Design the head that joins a pipette's piston to its return spring and takes the push from the plunger above. Piston, head and spring are lifted out together for cleaning, so the head must part from the plunger freely.

Zero is the spring's upper seat, with heights upward. The spring is below it, 10 mm outside and 8.6 mm inside, pushing up with 5.1 to 7.7 N. The 4 mm piston comes from below; its end, knurled to 4.2 mm over the crests, reaches zero and must stay in for good, against up to 5 N of seal drag.

The plunger's lower face is at 3.5. It has a hexagon socket, 4.1 mm across flats and flared to 5.6 mm at its mouth, whose floor is at 7.0; the push of about 9 N comes there. At full press a fixed bush stands 7.5 below zero. The surrounding bore is 11.6 mm.

Steam at 121 °C. 20,000 a year.

Only a few newtons pass through this part, but it slides, gets greasy and is steamed. PVDF, moulded and parted at the flange, does that.

The piston is pressed 6 mm deep into a 3.92 mm blind hole, where its knurl bites. The hole's floor is level with the spring seat, so the plunger's push goes straight down into the piston's end.

The flange is 10 mm across, as wide as the spring, and 2 mm thick. It leaves 0.8 mm all round in the bore. Below it, the spigot tapers from 8.3 to 7.8 mm and centres the spring. It ends 1.5 mm above the fixed bush at full press.

On top, a nose tapering from 4.0 to 3.8 mm reaches the socket's floor. It fits the hexagon loosely and has a 0.6 mm chamfer, so it finds the socket blind and lifts out without tools. The flange stays 1.5 mm clear of the plunger, so only the nose carries the push.

The part in CadQuery (millimetres):

```python
"""Piston head. Z = 0 is the spigot's lower end, 6 mm below the spring seat."""

import cadquery as cq

PRESS = 0.08
PISTON_D = 4
SEAT_R = 5
SEAT_T = 2
SPIGOT_R = 4.15
HEAD_GRIP = 6
HEAD_L = 13
HEAD_NOSE_R = 2

hole_r, back = (PISTON_D - PRESS) / 2, HEAD_GRIP + SEAT_T

result = (
    cq.Workplane("XZ")
    .polyline([
        (hole_r, 0), (SPIGOT_R - 0.25, 0), (SPIGOT_R, HEAD_GRIP), (SEAT_R, HEAD_GRIP),
        (SEAT_R, back - 0.6), (SEAT_R - 0.6, back), (HEAD_NOSE_R, back),
        (HEAD_NOSE_R - 0.1, HEAD_L), (0, HEAD_L), (0, HEAD_GRIP), (hole_r, HEAD_GRIP),
    ])
    .close()
    .revolve(360, (0, 0, 0), (0, 1, 0))
    .faces(">Z")
    .edges()
    .chamfer(0.6)
)
```
